- Needed: 300 a year, for the back of a painting robot's elbow.
- Behind it lie a belt motor and the screws that set the belt's tension. A fitter must reach them with simple tools.
- Datum: the forearm's roll axis, on the housing's machined rear face; x toward the motor, y up.
- The face runs from x = -50 to 146 mm and from y = -36 to 62 mm.
- M4 threads at x = -26, 48 and 122 mm, on y = -29.5 and 55.5 mm.
- The motor, 60 mm square at x = 110, ends 17 mm inside the face. Allow at least 20 mm outside the face for slack in its leads.
- Overspray; sealant on the joint; knocks only.

Slack leads rule out a flat lid, so this is a shallow cup, 196 × 98 mm and 32 mm high. Inside it leaves 28 mm beyond the housing's face.

I cast it in sand from A356. A folded sheet box would need welded corners to hold sealant, and 300 pieces a year don't pay for a deep-drawing tool. The wall is 4 mm, the corners have 16 mm radii, and the sides taper so that the pattern draws.

The six screws sit in notches along the two long sides, 74 mm apart. Each notch ends on a 5 mm ear, so an M4 × 12 screw engages 7 mm. Screws through the whole height would have to be about 40 mm long. The notches are open to the side as well as the back, which lets them draw with the rest of the pattern and gives a hex key free access.

Only the rim and the ears are milled. The rest is painted as cast.

The model, in build123d:

```python
"""Rear cover. The origin is the brief's datum, but x runs away from the motor; y is up and z points out of the housing's face."""

import math
from dataclasses import dataclass, replace
from build123d import *

ELBOW_OFFSET = 270
HERE = Location()
FLIP = Rot(180, 0, 0)
FORWARD = Location(Plane((0, 0, 0), (0, 0, 1), (-1, 0, 0)))
J4 = Pos(0, ELBOW_OFFSET) * FORWARD
DRAFT = math.tan(math.radians(1.5))
STOCK = 3  # on the cast rim, for milling; the ears have 1
PITCH = {3: 0.5, 4: 0.7, 5: 0.8, 6: 1, 8: 1.25, 10: 1.5, 12: 1.75, 14: 2, 16: 2}
CLEAR = {3: 3.4, 4: 4.5, 5: 5.5, 6: 6.6, 8: 9, 10: 11, 12: 13.5, 14: 15.5, 16: 17.5}
SINK = {3: 6.5, 4: 8, 5: 10, 6: 11, 8: 15, 10: 18, 12: 20, 14: 24, 16: 26}
POINT = math.tan(math.radians(20))  # cone of a 140 degree drill


def polar(r, angle):
    return r * math.cos(math.radians(angle)), r * math.sin(math.radians(angle))


def cut(*tools):
    add(list(tools), mode=Mode.SUBTRACT)


def corner_points(profile):
    """The corners of a half section (r, z) or (r, z, chamfer)."""
    points = []
    for before, (r, z, *chamfer_size), after in zip(profile[-1:] + profile[:-1], profile, profile[1:] + profile[:1]):
        for other in (before, after) if chamfer_size else ():
            share = chamfer_size[0] / math.dist((r, z), other[:2])
            points.append((r + (other[0] - r) * share, z + (other[1] - z) * share))
        points += [] if chamfer_size else [(r, z)]
    return points


def half_section(profile):
    return Face(Wire.make_polygon([(r, 0, z) for r, z in corner_points(profile)]))


def turned(profile, at=HERE):
    return at * Solid.revolve(half_section(profile), 360, Axis.Z)


def corners(*points):
    """The corner circles (x, y, r) of a polygon (x, y, r) that runs anticlockwise; a hollow corner's r comes out negative."""
    circles = []
    for a, (x, y, r), b in zip(points[-1:] + points[:-1], points, points[1:] + points[:1]):
        u, v = Vector(a[0] - x, a[1] - y).normalized(), Vector(b[0] - x, b[1] - y).normalized()
        centre = Vector(x, y) + (u + v) * (r / abs(u.cross(v).Z))
        circles.append((centre.X, centre.Y, math.copysign(r, v.cross(u).Z)))
    return circles


def oblong(x0, x1, y0, y1, r):
    return corners((x0, y0, r), (x1, y0, r), (x1, y1, r), (x0, y1, r))


def band(circles, inset=0, z=0):
    """The outline of a band laid anticlockwise round circles (x, y, r), drawn in by inset."""
    if len(circles) == 1:
        return Pos(*circles[0][:2], z) * Wire.make_circle(circles[0][2] - inset)
    normals = []
    for (x, y, r), (x1, y1, r1) in zip(circles, circles[1:] + circles[:1]):
        angle = math.atan2(y1 - y, x1 - x) - math.acos((r - r1) / math.hypot(x1 - x, y1 - y))
        normals.append(Vector(math.cos(angle), math.sin(angle)))
    arcs = []
    for (x, y, r), m, n in zip(circles, normals[-1:] + normals[:-1], normals):
        kept = max(r - inset, min(r, 3)) if r > 0 else r - inset
        centre = Vector(x, y, z) - (m + n) * ((kept - r + inset) / (1 + m.dot(n)) if kept > r - inset else 0)
        arcs.append((centre + m * kept, Vector(-m.Y, m.X), centre + n * kept))
    return Wire([edge for (a, way, b), (c, *_) in zip(arcs, arcs[1:] + arcs[:1]) for edge in (Edge.make_tangent_arc(a, way, b), Edge.make_line(b, c))])


def slab(circles, *levels, edge=0, inset=0, at=HERE):
    """A cast body that is widest at the first level and drafted toward one or two others, where its edges are rounded."""
    wide, *ends = levels
    solid = Solid.make_loft([band(circles, inset + abs(z - wide) * DRAFT, z) for z in sorted(levels)], ruled=True)
    if edge:
        solid = solid.fillet(edge, [e for e in solid.edges() if any(abs(e.center().Z - z) < 1e-4 for z in ends)])
    return at * solid


@dataclass(frozen=True)
class Bolts:
    """A group of screws: M size, length, places, the z under the heads and the z of the tapped face."""
    size: int
    length: int
    points: tuple
    seat: float
    face: float
    at: Location = None
    through: float = 0  # thickness of the tapped wall, where the thread goes through it
    fine: float = 0  # pitch, where it is not the coarse one

    def on(self, frame):
        return replace(self, at=frame * (self.at or HERE))

    def places(self, z):
        """A frame at each screw, at height z, with +z toward the head."""
        return [(self.at or HERE) * Pos(x, y, z) * (HERE if self.seat >= self.face else FLIP) for x, y in self.points]

    @property
    def pitch(self):
        return self.fine or PITCH[self.size]

    @property
    def thread(self):
        return self.through or math.ceil(self.length - abs(self.seat - self.face) + 1.5 * self.pitch)

    @property
    def drilled(self):
        return self.thread + math.ceil(2 * self.pitch)

    def passages(self, sink=0):
        """Clearance holes, with counterbores or spot faces that reach sink above the seat."""
        r, big, grip = CLEAR[self.size] / 2, SINK[self.size] / 2, abs(self.seat - self.face)
        top = [(r, 0), (big, 0), (big, sink), (0, sink)] if sink else [(r, 0.01), (0, 0.01)]
        return [turned([(0, -grip - 0.01), (r, -grip - 0.01), *top], at) for at in self.places(self.seat)]

    def tapped(self):
        r, core = self.size / 2, (self.size - self.pitch) / 2
        end = [] if self.through else [(core, -self.thread), (core, -self.drilled)]
        tip = -self.through if self.through else -self.drilled - core * POINT
        return [turned([(0, 0.01), (r, 0.01), (r, -self.thread), *end, (0, tip)], at) for at in self.places(self.face)]

    def threads(self):
        return [{"male": False, "d": self.size, "pitch": self.pitch, "from": list(at.position), "to": list((at * Pos(0, 0, -self.thread)).position)} for at in self.places(self.face)]


COVER_WALL, COVER_EAR, COVER_INSET, NOTCH_R = 4, 5, 6.5, 5


@dataclass(frozen=True)
class Cover:
    """A cup with a notch for each screw. spots: each screw's x, y and the direction in which its notch opens."""
    outline: list
    high: float
    edge: float
    spots: tuple
    at: Location
    gasket: float = 0

    @property
    def bolts(self):
        return Bolts(4, 12, tuple(spot[:2] for spot in self.spots), COVER_EAR, -self.gasket)

    def shell(self, outside=None, room=None):
        """The casting's outside, with stock on the rim and on the ears, and its hollow, which ends in a print."""
        def slot(x, y, way, r):
            return [(x, y, r), (x + polar(20, way)[0], y + polar(20, way)[1], r + 2)]
        outside = outside or slab(self.outline, -STOCK, self.high, edge=self.edge)
        room = room or slab(self.outline, -STOCK, self.high - COVER_WALL, inset=COVER_WALL, edge=2.5)
        flare_out = -(self.high + 1 - COVER_EAR) * DRAFT
        notches = [slab(slot(*spot, NOTCH_R), self.high + 2, COVER_EAR + 1, inset=flare_out) for spot in self.spots]
        bosses = [slab(slot(*spot, NOTCH_R + COVER_WALL), self.high + 2, -STOCK - 2, inset=flare_out) for spot in self.spots]
        return outside.cut(*notches), room.cut(*bosses).fuse(slab(self.outline, -STOCK, -STOCK - 20, inset=COVER_WALL))


def along_sides(y0, y1, *xs):
    return tuple(spot for x in xs for spot in ((x, y0 + COVER_INSET, -90), (x, y1 - COVER_INSET, 90)))


ELBOW_BACK = 132
REAR_FACE = (-146, 50, -36, 62)
REAR_COVER = Cover(oblong(*REAR_FACE, 16), 32, 4, along_sides(*REAR_FACE[2:], -122, -48, 26), J4 * Pos(0, 0, ELBOW_BACK) * Rot(0, 180, 0))
shell = REAR_COVER.shell()
cover = REAR_COVER

with BuildPart() as part:
    add(shell[0])
    cut(shell[1])
    split(bisect_by=Plane.XY)
    cut(*cover.bolts.passages(2))

result = part.part
```
